The front caster of a 4 kg floor robot swivels freely about a vertical pin. Design that pin. Heights are from the floor.

1. The caster's plastic hood has a 3.9 mm bore from 29 to 36 mm. The pin must stay fast in it.
2. The robot's plastic hub has a 4.2 mm bore from 36.8 to 48 mm, in which the pin turns. A washer between hood and hub takes the vertical load.
3. The roller under the hood reaches up to 28 mm. A circuit board passes near the pin at 60 mm.
4. At a door sill, the roller's axle, 14 mm up, is pushed back with 20 N.
5. Hood and pin go in together from below. They must not drop out when the robot is lifted, and must come out again for service. The hub's top is open during assembly.
6. It runs indoors, in dust and hair, without upkeep.

Quantity: 1,000,000 a year.

The sill sets the strength. Its 20 N acts 22.8 mm below the hub's mouth, which gives 456 N mm. On a 4 mm pin that is 456 / 6.28 = 73 MPa, easy for cold-formed low-carbon steel. An unfilled plastic pin moulded with the hood would be at or past its yield point.

One diameter of 4 mm serves both bores: 0.1 mm of press in the hood, and 0.2 mm of play in the hub. With no head or step, the pin is sized cold from wire and wastes almost nothing, which counts at a million a year.

It runs from 29 mm, level with the bottom of the hood's bore and clear of the roller, to 50.4 mm. Just above the hub, at 48.2 mm, a groove 0.65 mm wide and 3.2 mm across takes a standard clip, pushed on from the side and pulled off for service. The groove lies beyond the hub, so bending doesn't reach its thinner section. Chamfers at both ends lead the pin into its bores.

The part in build123d (millimetres):

```python
"""Caster stem."""

from build123d import *

CASTER_BOSS_TOP = 48
HOOD_TOP = 31.2


def poly(points, r=0):
    turning = sum(a[0] * b[1] - a[1] * b[0] for a, b in zip(points, [*points[1:], points[0]]))
    face = Face(Wire.make_polygon([(*p, 0) for p in (points if turning > 0 else points[::-1])]))
    return face.fillet_2d(r, face.vertices()) if r else face


def profile(points):
    """A polygon; a third number rounds that corner."""
    face = poly([p[:2] for p in points])
    for x, y, *corner in points:
        if corner:
            face = face.fillet_2d(corner[0], [face.vertices().sort_by_distance((x, y, 0))[0]])
    return face


def lathed(points, at=(0, 0), angle=360, start=0):
    """A profile of (radius, height) revolved about z."""
    return Solid.revolve(profile(points).rotate(Axis.X, 90), angle, Axis.Z).rotate(Axis.Z, start).translate((*at, 0))


STEM_Z = (HOOD_TOP - 2.2, CASTER_BOSS_TOP + 0.2, CASTER_BOSS_TOP + 2.4)  # foot, clip groove, top

foot, groove, top = STEM_Z
with BuildPart() as stem:
    add(lathed([(0, foot), (1.6, foot), (2, foot + 0.4), (2, groove), (1.6, groove), (1.6, groove + 0.65), (2, groove + 0.65), (2, top - 0.3), (1.7, top), (0, top)]))

result = stem.part
```
